The closed box round the robot's brush motor has a removable cap, and rain and wash spray must not get in at the joint.

Datum: the centre of the box's open end. The box is 90 mm square outside with 2 mm corner radii and walls only 2 mm thick. Four M5 screws on a 76 mm square pull the cap down; the solid corners round their threads are about 10 mm across. The cap is a stiff flat plate of the same outline. Motor leads leave through a Ø12 hole in it, about 18 from the centre, and must pass the seal freely.

The box may run at some 70 °C in summer and stands in sun. The cap comes off for service now and then. 400 a year.

A flat gasket fits here, because the 2 mm wall has no room for a groove. EPDM stands sun, water and this heat, and a steel-rule die cuts it from 1.5 mm sheet. The screws squeeze it to about 1.2 mm, a fifth of its thickness.

The outline follows the box: 90 mm square with 2 mm corners. The opening is a plain Ø84 circle. At the middle of each side that leaves 3 mm of rubber, which covers the 2 mm wall with 1 mm over. Toward the corners the band widens and covers the solid metal round the screws. The broad corners also keep the thin frame in shape while it is handled and placed.

Four 5.5 mm holes let the screws through and locate the gasket, with about 9 mm of rubber between each hole and the opening. The lead hole lies well inside the circle.

CAD program (CadQuery, mm):

```python
"""Motor box gasket."""

import cadquery as cq

CLEAR = {3: 3.4, 4: 4.5, 5: 5.5, 6: 6.6, 8: 9, 10: 11}
FLAT_GASKET = 1.5
MBOX = 90
MBOX_WALL = 2
MBOX_BOLTS = 76
SIDES = (-1, 1)  # the screws lie on both sides of the centre, in x and in y
MBOX_PORTS = [(e * MBOX_BOLTS / 2, f * MBOX_BOLTS / 2) for e in SIDES for f in SIDES]

gasket = (
    cq.Workplane("XY")
    .box(MBOX, MBOX, FLAT_GASKET, centered=(True, True, False))
    .edges("|Z")
    .fillet(2)
    .faces(">Z")
    .workplane(origin=(0, 0, FLAT_GASKET))
    .hole(MBOX - 2 * (MBOX_WALL + 1))
    .pushPoints(MBOX_PORTS)
    .hole(CLEAR[5])
)

result = gasket
```
